- Under an underwater vehicle two jaws slide on a pair of fixed rods. This part holds the rods' ends, one at each side; 2 a year.
- Datum: the vehicle's middle plane and the underside of the air cylinder above.
- Cylinder: 46 mm wide, reaching out to 135 mm, with two 4.5 mm through holes at 106 and 124 mm on its middle line. M4 x 45 screws come up through them into a plate 17 mm above the datum.
- Rods: 8 mm across, 230 mm long, centred on the vehicle; axes 11.5 mm down and 10 mm either side of the cylinder's middle line.
- An open jaw reaches out to 99 mm.
- Load: up to 25 N up or down on the pair of rods.
- The rods must come out for cleaning. Lake water and grit.

With 12 N or so per rod, strength decides nothing here; the neighbours do. The inner face stands at 101 mm, 2 mm clear of an open jaw. Each rod reaches 14 mm into a blind socket 14.2 mm deep. The two blocks therefore trap the rods endwise, and no screw has to hold them. Bores of 8.1 mm let the rods slip out once a block is off.

I mill it from aluminium 6061-T6 as a plain block, 32 x 35 x 20 mm. That leaves about 3.5 mm of wall outside the sockets and 4.4 mm below them.

The cylinder's own M4 screws hold the block too. The inner one passes between the sockets with 3.7 mm of metal on each side. Through 20 mm of block and 17 mm of cylinder, a 45 mm screw has 8 mm left for the plate above. The block is symmetric about its middle line, so one shape fits both sides.

The part in build123d (millimetres):

```python
"""Guide block."""

from functools import cache
from build123d import *

ENDS = (-1, 1)
X, Y, Z = Vector(1, 0, 0), Vector(0, 1, 0), Vector(0, 0, 1)
CLEARANCE = {3: 3.4, 4: 4.5, 5: 5.5, 6: 6.6}
BELLY_T = 6
SIDE_Z = 106
BELLY_Z = SIDE_Z - BELLY_T
GRABBER_X = 55
GRABBER = (80, 46, 17)
GRABBER_HOLES = (51, 69)
GUIDE_D, GUIDE_L, GUIDE_PITCH, GUIDE_Z, GUIDE_PLAY, GUIDE_BLOCK, GUIDE_BLOCK_X = 8, 230, 20, 71.5, 0.1, (32, 35, 20), 101


def at(x, y, z, up=Z, along=None):
    """A place whose z axis points along up, and whose x axis along along."""
    return Plane((x, y, z), x_dir=along or (Y if abs(up.X) > 0.9 else X), z_dir=up).location


def half_section(points):
    """The face to revolve about z, from (radius, z) corners; a third number chamfers that corner."""
    cut = []
    for before, (r, z, *chamfer_size), after in zip(points[-1:] + points[:-1], points, points[1:] + points[:1]):
        here = Vector(r, 0, z)
        cut += [here + (Vector(p[0], 0, p[1]) - here).normalized() * chamfer_size[0] for p in (before, after)] if chamfer_size else [here]
    return Face(Wire.make_polygon(cut))


class Drilled(BasePartObject):
    """A plain hole from the current locations along their -z, with or without the drill's point."""

    def __init__(self, d, depth, point=False):
        profile = half_section([(0, 0), (d / 2, 0), (d / 2, -depth), (0, -depth - 0.3 * d * point)])
        super().__init__(Solid.revolve(profile, 360, Axis.Z), mode=Mode.SUBTRACT)


class Block(BasePartObject):
    """A box between two corners."""

    def __init__(self, low, high, mode=Mode.ADD):
        super().__init__(Solid.make_box(*(Vector(high) - Vector(low)), Plane(low)), mode=mode)


@cache
def make_guide_block():
    """Holds the ends of both guide rods under a grabber cylinder, on that cylinder's screws. It hangs from z = 0, and x points outboard from its inner face, 101 mm from the vehicle's middle plane."""
    length, width, height = GUIDE_BLOCK
    with BuildPart() as block:
        Block((0, -width / 2, -height), (length, width / 2, 0))
        with Locations(*[at(0, end * GUIDE_PITCH / 2, GUIDE_Z - BELLY_Z + GRABBER[2], -X) for end in ENDS]):
            Drilled(GUIDE_D + GUIDE_PLAY, GUIDE_L / 2 - GUIDE_BLOCK_X + 0.2, point=True)
        with Locations(*[(GRABBER_X + x - GUIDE_BLOCK_X, 0) for x in GRABBER_HOLES]):
            Hole(CLEARANCE[4] / 2)
    return block.part


result = make_guide_block()
```
